- Drives the first gear stage of a robot's roll axis from a small servo motor.
- Datum: motor face, mm.
- Motor shaft: Ø8 with a 3 × 3 × 8 key, shoulder at 13.5, end at 22; an M3 end screw with a Ø12 × 2 washer.
- Mating gear: 43 teeth, module 1, 20° pressure angle, 8 wide from 16 to 24, on a centre distance of 35.
- The motor is fitted with this part already on it, through a Ø30 hole.
- 0.8 N m at peak, up to 5,440 rpm, reversing; greased.
- 400 a year.

The centre distance fixes the teeth: 2 × 35 − 43 = 27 at module 1. The tip circle is then 29 mm, which passes the Ø30 hole with 0.5 mm all round.

The tooth load is small, 0.8 / 0.0135 = 59 N, but the speed is high and the motion reverses, so wear decides. I take 16MnCr5, hobbed and case-hardened, with the bore ground after hardening.

The toothed part is 9 mm wide and overlaps the gear by 0.5 mm at each end. A Ø18 hub 2 mm long sets it off the shaft's shoulder. The bore is 9 mm long, 0.5 mm more than the shaft beyond its shoulder, so the end screw always clamps. A Ø14 recess sinks the washer into the end.

The part in FreeCAD (millimetres):

```python
"""Roll pinion. z = 0 is the hub's end on the shaft's shoulder, 13.5 mm from the motor's face; +z points to the shaft's end."""

import FreeCAD as App
import Part
from FreeCAD import Vector
from math import acos, cos, pi, radians, sin, tan


def polar(r, angle, z=0):
    return Vector(r * cos(radians(angle)), r * sin(radians(angle)), z)


KEY_WIDTH, KEY_WAY = 3, 1.4  # DIN 6885, with its depth in the hub
WHEEL_BORE, WHEEL_HUB, WHEEL_RECESS = 8, 9, 14
MODULE = 1
BACKLASH = 0.08
ROLL_PINION_TEETH = 27
ROLL_PINION_STEPS = [(18, 0, 2), (MODULE * (ROLL_PINION_TEETH + 2), 2, 11)]
ROLL_PINION_BORES = [(WHEEL_BORE, 0, WHEEL_HUB), (WHEEL_RECESS, WHEEL_HUB, ROLL_PINION_STEPS[-1][2])]


def spin(profile, start=0):
    """Revolves a profile of (radius, height) about the z axis."""
    points = [polar(r, start, z) for r, z in profile]
    face = Part.Face(Part.makePolygon(points + points[:1]))
    return face.revolve(Vector(0, 0, 0), Vector(0, 0, 1), 360)


def contour(steps, way, edge):
    """The line along steps of (diameter, from, to), with its outer corners chamfered; way is 1 on a shaft and -1 in a bore."""
    line = []
    for k, (d, z0, z1) in enumerate(steps):
        drops = [way * (d - steps[n][0]) / 2 if 0 <= n < len(steps) else 2 * edge for n in (k - 1, k + 1)]
        first, last = (max(0, min(edge, drop)) for drop in drops)
        line += [(d / 2 - way * first, z0), (d / 2, z0 + first), (d / 2, z1 - last), (d / 2 - way * last, z1)]
    return list(dict.fromkeys((round(r, 4), round(z, 4)) for r, z in line))


def turned(steps, bores, edge):
    axis = [(0, steps[-1][2]), (0, steps[0][1])]
    # The outer seam lies in a tooth gap, the bore's seam in the keyway
    body = spin(contour(steps, 1, edge) + axis, 180)
    return body.cut(spin(contour(bores, -1, edge) + axis))


def keyway(d, z0, z1):
    return Part.makeBox(d / 2 + KEY_WAY, KEY_WIDTH, z1 - z0, Vector(0, -KEY_WIDTH / 2, z0))


def tooth_angle(r, teeth, module, play):
    """Half the angle that an involute tooth takes at this radius, in degrees."""
    pitch_r, pressure = module * teeth / 2, radians(20)
    roll = acos(min(1, pitch_r * cos(pressure) / r))
    return ((pi * module / 2 - play) / (2 * pitch_r) + tan(pressure) - pressure - tan(roll) + roll) * 180 / pi


def tooth_gaps(teeth, z0, z1):
    """The gaps of a spur gear that has a tooth on +x."""
    pitch_r = MODULE * teeth / 2
    root, tip = pitch_r - 1.25 * MODULE, pitch_r + 1.1 * MODULE
    start = max(pitch_r * cos(radians(20)), root + 0.25 * MODULE)
    half = [(r, tooth_angle(r, teeth, MODULE, BACKLASH)) for r in (start, pitch_r, tip)]
    left = [polar(r, a, z0) for r, a in half]
    right = [polar(r, 360 / teeth - a, z0) for r, a in half]
    foot = half[0][1] + 8 * MODULE / root
    top = polar(tip + MODULE, 180 / teeth, z0)
    foot_right, foot_left = polar(root, 360 / teeth - foot, z0), polar(root, foot, z0)
    wire = Part.Wire([
        Part.Arc(*left).toShape(),
        Part.makeLine(left[-1], top),
        Part.makeLine(top, right[-1]),
        Part.Arc(*right[::-1]).toShape(),
        Part.makeLine(right[0], foot_right),
        Part.makeLine(foot_right, foot_left),
        Part.makeLine(foot_left, left[0]),
    ])
    gap = Part.Face(wire).extrude(Vector(0, 0, z1 - z0))
    return [gap.rotated(Vector(0, 0, 0), Vector(0, 0, 1), k * 360 / teeth) for k in range(teeth)]


SMALL_EDGE = 0.3
steps = ROLL_PINION_STEPS
bores = ROLL_PINION_BORES
teeth = ROLL_PINION_TEETH

gear = turned(steps, bores, SMALL_EDGE)
gear = gear.cut(tooth_gaps(teeth, *max(steps)[1:]))
gear = gear.cut(keyway(*min(bores)))

result = gear
Part.show(result)
```
